The finished motor of a camera strut needs a cover that protects its circuit board and cable and comes off without disturbing either. The motor is 41.4 mm across; two posts with M2.5 threads, 14.5 mm to each side of the axis, end 43 mm behind its front face, and the cable leaves at the front. A 4 mm screw travels along the axis through the cover, a forked key up to 7 mm wide must reach in around it, and at the end of travel a plastic ball with a flat of 9.4 mm stops against the cover with 135 N in normal use and 250 N at most. Make 240 a year, no larger than 50 mm across.

A plain cup does all of this, and since 240 a year don't pay for a drawing die, I turn it from 6061 bar.

The bore of 41.5 mm slides over the motor with 0.1 mm to spare, and the outside is 44 mm, so the wall is 1.25 mm. The cup is 45 mm long and open at the front, where the cable can leave.

The lid is 2 mm thick and rests on the two posts, which helps it carry the ball's push. Every extra millimetre there would eat into the spare travel before the ball stops. Its middle hole is 7.5 mm: wide enough for the key, and still smaller than the ball's 9.4 mm flat, which lands on the metal around it.

Two M2.5 countersunk screws go into the posts. Their countersinks are 1.45 mm deep, which the lid just allows. A lead-in chamfer at the mouth helps the cup over the motor.

CAD program (build123d, mm):

```python
"""Motor cover. The plain can. It slides over the finished motor; with it off, both plugs and the whole flat cable lie open."""

from build123d import *

LEAD_IN, EDGE = 0.3, 0.5
CLEAR = {2: 2.2, 2.5: 2.7, 3: 3.4, 4: 4.5, 5: 5.5, 6: 6.6}  # ISO 273
SINK = 2.24  # ISO 10642 head, in diameters
MOTOR_D, MOTOR_L = 44, 45
COVER_BORE = 41.5
LID_T = 2
STANDOFF_X = 14.5
KEY_HOLE_D = 7.5  # in cover and sensor board: a forked key straddles the screw, and holds or turns the rotor by the shaft's slot


def section(*points):
    """Half section of a turned piece from (radius, height) corners; a third figure chamfers that corner."""
    with BuildSketch(Plane.XZ, mode=Mode.PRIVATE) as half:
        with BuildLine():
            Polyline(*[p[:2] for p in points], close=True)
        make_face()
        for r, z, size in (p for p in points if len(p) == 3):
            chamfer(half.vertices().sort_by_distance((r, z, 0))[0], size)
    return half.sketch


def countersunk(size, depth, sunk=0):
    CounterSinkHole(CLEAR[size] / 2, SINK * size / 2 + sunk, depth, 90)


STANDOFF_AT = [Vector(way * STANDOFF_X, 0) for way in (-1, 1)]
COVER_OUTSIDE = [(MOTOR_D / 2, 0, LEAD_IN), (MOTOR_D / 2, MOTOR_L, EDGE)]
COVER_INSIDE = [(KEY_HOLE_D / 2, MOTOR_L), (KEY_HOLE_D / 2, MOTOR_L - LID_T), (COVER_BORE / 2, MOTOR_L - LID_T), (COVER_BORE / 2, 0, LEAD_IN)]

with BuildPart() as cover:
    revolve(section(*COVER_OUTSIDE, *COVER_INSIDE), Axis.Z)
    with Locations((0, 0, MOTOR_L)), Locations(*STANDOFF_AT):
        countersunk(2.5, LID_T)

result = cover.part
```
